The foot of an upright, single-acting lift cylinder closes the tube, lets oil in and passes the thrust to the deck. Heights are from the deck's top.

- The tube has a 60 mm bore, is 70 mm outside, and starts at 50 mm.
- The piston comes to rest on this part at 60 mm.
- The deck is 8 mm thick, with a 30.5 mm hole on the axis and two M8 threads on a 110 mm circle. These lie 60° from the machine's right, and opposite.
- A G3/8 valve enters from the rear and a G1/4 pressure sensor from the right, both with their axes at 25 mm.
- The lift works at up to 90 bar, a thrust of 25.4 kN. The part must stand 140 bar.
- Hydraulic oil, indoors.
- Two a year.

Everything but the ports and two screw holes is round about one axis, so I turn it from S355 bar, from both ends, and mill the ports afterwards.

A 59.8 mm spigot, 10 mm high, centres the tube and is the piston's stop. The 90 mm body leaves a 10 mm shoulder round the tube for the weld. Below, a 30 mm pilot drops 7 mm into the deck's hole. The thrust presses downward, so two M8 screws through a 130 × 9 mm flange only keep the foot in place.

Oil rises through a blind 16 mm hole, 43 mm deep, which leaves 19 mm of steel under the drill's point, the pilot included. The feed meets it through a 10 mm way and the sensor through a 6 mm one. Each port has a 27 mm spot face for its seal. Those faces end 2.5 mm above the flange.

The part in build123d (millimetres):

```python
"""Cylinder base."""

import math
from build123d import *

DECK_T = 8
BARREL_BORE = 60
BASE_D, BASE_H, BASE_SPIGOT, BASE_PILOT, BASE_PORT_Z = 90, 50, 10, 30, 25
BASE_FLANGE, BASE_FLANGE_T, BASE_BOLTS, BASE_BOLT_ANGLE = 130, 9, 110, 60
OIL_WAY, OIL_WAY_L, PORT_WAY, PORT_FACE, PORT_FACE_R, SENSE_WAY = 16, 43, 10, 27, 42, 6
G14, G38, PIPE_PITCH = 13.2, 16.7, 1.337  # ports G1/4 and G3/8
UP = (0, 0, 1)
RIGHT = (1, 0, 0)
FRONT = (0, 1, 0)
REAR = (0, -1, 0)
UNDER = (Align.CENTER, Align.CENTER, Align.MAX)
CUT = Mode.SUBTRACT
PITCH = {3: 0.5, 4: 0.7, 5: 0.8, 6: 1, 8: 1.25, 10: 1.5, 12: 1.75, 14: 2, 16: 2, G14: PIPE_PITCH, G38: PIPE_PITCH}
TAP_DRILL = {3: 2.5, 4: 3.3, 5: 4.2, 6: 5, 8: 6.8, 10: 8.5, 12: 10.2, 14: 12, 16: 14, G14: 11.8, G38: 15.3}
THREAD = {6: 14, 8: 19, 10: 22, 12: 24, 16: 32, G14: 14, G38: 14}  # depth of a blind thread
CLEAR = {3: 3.4, 4: 4.5, 5: 5.5, 6: 6.6, 8: 9, 10: 11, 12: 13.5, 16: 17.5}


def place(x, y, z, up=UP, along=None):
    """A place whose z points "up" and whose x points "along"."""
    return Plane(origin=(x, y, z), z_dir=up, x_dir=along or (FRONT if up[0] else RIGHT)).location


def polar(d, count, start=0):
    return [(d / 2 * math.cos(a), d / 2 * math.sin(a)) for a in (math.radians(start + 360 * k / count) for k in range(count))]


def rod(d, z0, z1, mode=Mode.ADD):
    with Locations((0, 0, (z0 + z1) / 2)):
        Cylinder(d / 2, abs(z1 - z0), mode=mode)


def drilled(d, depth):
    """A blind hole along -z that ends in the drill's point."""
    rod(d, -depth, 0, CUT)
    with Locations((0, 0, -depth)):
        Cone(0, d / 2, 0.3 * d, align=UNDER, mode=CUT)


def tapped(d, depth=None):
    """A blind thread along -z, drilled three pitches deeper."""
    depth = depth or THREAD[d]
    rod(d, -depth, 0, CUT)
    drilled(TAP_DRILL[d], depth + math.ceil(3 * PITCH[d]))


def rims(part, *circles):
    """The round edges about z that have these (diameter, height)."""
    found = part.edges().filter_by(GeomType.CIRCLE)
    return [e for e in found for d, z in circles if abs(2 * e.radius - d) < 0.06 and (e.arc_center - Vector(0, 0, z)).length < 0.01]


BASE_SCREWS = polar(BASE_BOLTS, 2, BASE_BOLT_ANGLE)
FEED_PORT, SENSE_PORT = place(0, -PORT_FACE_R, BASE_PORT_Z, REAR), place(PORT_FACE_R, 0, BASE_PORT_Z, RIGHT)  # G3/8 and G1/4

top = BASE_H + BASE_SPIGOT
with BuildPart() as base:
    rod(BASE_D, 0, BASE_H)
    rod(BASE_FLANGE, 0, BASE_FLANGE_T)
    rod(BARREL_BORE - 0.2, BASE_H, top)
    rod(BASE_PILOT, 1 - DECK_T, 0)
    chamfer(rims(base, (BARREL_BORE - 0.2, top), (BASE_PILOT, 1 - DECK_T), (BASE_FLANGE, 0)), 1)
    with Locations(*BASE_SCREWS):
        rod(CLEAR[8], 0, BASE_FLANGE_T, CUT)
    with Locations((0, 0, top)):
        drilled(OIL_WAY, OIL_WAY_L)
    for port, size, bore in ((FEED_PORT, G38, PORT_WAY), (SENSE_PORT, G14, SENSE_WAY)):
        with Locations(port):
            rod(PORT_FACE, 0, BASE_D, CUT)  # spot face
            tapped(size)
            rod(bore, -PORT_FACE_R, 0, CUT)

result = base.part
```
